The supply and signal sockets of a loading robot sit on a lid over a hand hole in its column. We need the lid, 120 a year.

- The hole is 110 x 66 mm with 10 mm corners, in the flat side of a steel column. The flat is 168 mm wide.
- The column has four M5 threads round the hole, at ±62 mm across and ±40 mm up from its centre.
- It carries one mains socket with an M25 x 1.5 thread and two signal sockets with M16 x 1.5 threads. The threads are 8 mm long. The bodies in front are 32 and 22 mm across.
- There must be room for fingers between the plugs.
- An M5 earth stud is welded to the back, 22 mm below the centre.
- Plugs are pushed and pulled by hand.
- The sockets are wired on the bench, before the lid goes on.
- Coolant mist reaches the outside.

The sockets screw straight into the lid, so its thickness comes from their threads: 6 mm gives four turns of the 1.5 mm pitch, and no locknut has to be held from behind. S235 takes the welded earth stud.

The outline is 140 x 96 mm, which laps the hole by 15 mm all round and stays on the column's flat. It is laser-cut with 6 mm corners, then the three ports are tapped in a jig, the stud is welded on and the plate is powder-coated, with the ports' threads and the stud masked.

The sockets stand in one row, the mains at -41 mm and the signals at 4 and 44 mm. That leaves 18 mm between their bodies at both gaps, and a finger is about 16 mm thick. Ports at -34, 6 and 38 mm would leave only 13 and 10 mm, and miss the room for fingers by up to 6 mm. Every thread's end falls inside the hole, the mains socket's with 1.5 mm to spare. The row on the centre line also keeps clear of the stud below it. Four 5.5 mm holes take the M5 screws.

Steel on steel would let coolant mist creep in to the mains terminals. So the lid goes on over a 1 mm nitrile gasket, 140 x 96 mm with a 110 x 66 mm opening and the four screw holes, and each socket gets a 1 mm sealing ring under its collar. The M5 x 12 screws still reach 5 mm into the column's threads, and the sockets' 8 mm threads still fill the lid's 6 mm.

CAD program (FreeCAD, mm):

```python
"""Socket plate."""

import FreeCAD as App
import Part
from FreeCAD import Vector

CLEARANCE = {3: 3.4, 4: 4.5, 5: 5.5, 6: 6.6, 8: 9}
PORT_PLATE = (140, 96, 6)  # lies on a 1 mm nitrile gasket, which isn't drawn
MAINS_PORT = -41  # the ports leave 18 mm between the sockets' bodies, for fingers
MACHINE_PORT, SAFETY_PORT = 4, 44  # signals of the lathe; fence door, outside stop and reset
MAINS_THREAD = 25

PORT_PLATE_SCREWS = (5, [(x, y) for x in (-62, 62) for y in (-40, 40)])  # size, places


def rod(d, z0, z1, x=0, y=0):
    """A cylinder along z between two heights."""
    return Part.makeCylinder(d / 2, z1 - z0, Vector(x, y, z0))


def rounded(w, h, r, thickness):
    box = Part.makeBox(w, h, thickness, Vector(-w / 2, -h / 2, 0))
    corners = [e for e in box.Edges if e.BoundBox.ZLength > thickness / 2]
    return box.makeFillet(r, corners)


def port_plate(*ports):
    """The lid of a hand hole, tapped for sockets or a gland"""
    width, height, thickness = PORT_PLATE
    plate = rounded(width, height, 6, thickness)
    holes = [rod(d, 0, thickness, x) for d, x in ports]
    screw, places = PORT_PLATE_SCREWS
    holes += [rod(CLEARANCE[screw], 0, thickness, x, y) for x, y in places]
    return plate.cut(holes)


result = port_plate((MAINS_THREAD, MAINS_PORT), (16, MACHINE_PORT), (16, SAFETY_PORT))
Part.show(result)
```
